Inside a robot's sealed bay, cables cross a shelf full of boxes and studs up to 56 mm high. A bracket has to hold the bundle above them.

Datum: the point on the shelf below the bundle's centre line; x along the bundle, y across it.
- The bundle sits in a 12 mm P-clip, 10 mm wide, with its centre 64 mm above the shelf.
- The clip lies on a flat face and is fixed by one M4 screw at (0, 14), driven from above. Nobody can hold a nut below it.
- The shelf has tapped M4 holes at (±11, -17), also reached from above.
- A fitter may pull on the bundle with 50 N.
- Dry bay, sharp edges not allowed near the cables. 400 a year.

All three screws must be reached from above, so foot and top can't lie over each other. I fold a Z: the foot points one way, with two 4.5 mm holes, and the top points the other way, under the clip. The whole is 57 mm high, and the clip adds the remaining 7 mm to the bundle's centre.

Laser-cut 3 mm aluminium with two bends does this without tooling. A 50 N pull at the bundle bends the 40 mm wide web at its foot with 50 × 64 / 60 = 53 MPa, so it won't stay bent.

The clip's hole is 5.4 mm, for a pressed-in M4 nut, which needs no spanner. The blank is tumbled to break its edges, since cables touch it. In a dry bay it stays bare.

The model, in build123d:

```python
"""Cable bracket."""

import math
from build123d import *

BRACKET_HOLES = [(-11, -17), (11, -17)]
BRACKET_W, BRACKET_H, BRACKET_T, BRACKET_FOOT, BRACKET_LIP = 40, 57, 3, 25, 22
P_CLIP_SCREW = 14


def toward(point, length, angle):
    return (point[0] + length * math.cos(math.radians(angle)), point[1] + length * math.sin(math.radians(angle)))


def bearing_of(a, b):
    return math.degrees(math.atan2(b[1] - a[1], b[0] - a[0]))


def outline(corners):
    """A polygon; a corner's third number is its radius."""
    with BuildSketch(mode=Mode.PRIVATE) as shape:
        with BuildLine():
            Polyline(*[c[:2] for c in corners], close=True)
        make_face()
        for c in corners:
            if len(c) > 2:
                fillet(shape.vertices().sort_by_distance((*c[:2], 0))[0], c[2])
    face = shape.sketch.face()
    return face if face.normal_at().Z > 0 else -face


def bent_section(points, t, r):
    """The section of a bent sheet: points lie on its right-hand face, r is the inside radius."""
    ways = [bearing_of(a, b) for a, b in zip(points, points[1:])]
    right, left = [points[0]], [toward(points[0], t, ways[0] + 90)]
    for p, before, after in zip(points[1:], ways, ways[1:]):
        turn = (after - before + 180) % 360 - 180
        right.append((*p, r + t * (turn > 0)))
        left.append((*toward(p, t / math.cos(math.radians(turn / 2)), before + turn / 2 + 90), r + t * (turn < 0)))
    return outline(right + [points[-1], toward(points[-1], t, ways[-1] + 90)] + left[::-1])


top = BRACKET_H - BRACKET_T
with BuildPart() as bracket:
    extrude(Plane.YZ * bent_section([(-BRACKET_FOOT, 0), (-BRACKET_T, 0), (-BRACKET_T, top), (BRACKET_LIP, top)], BRACKET_T, BRACKET_T), BRACKET_W / 2, both=True)
    with Locations(*[(*p, BRACKET_T) for p in BRACKET_HOLES]):
        Hole(4.5 / 2, BRACKET_T)
    with Locations((0, P_CLIP_SCREW, BRACKET_H)):
        Hole(5.4 / 2, BRACKET_T)  # clinch nut M4

result = bracket.part
```
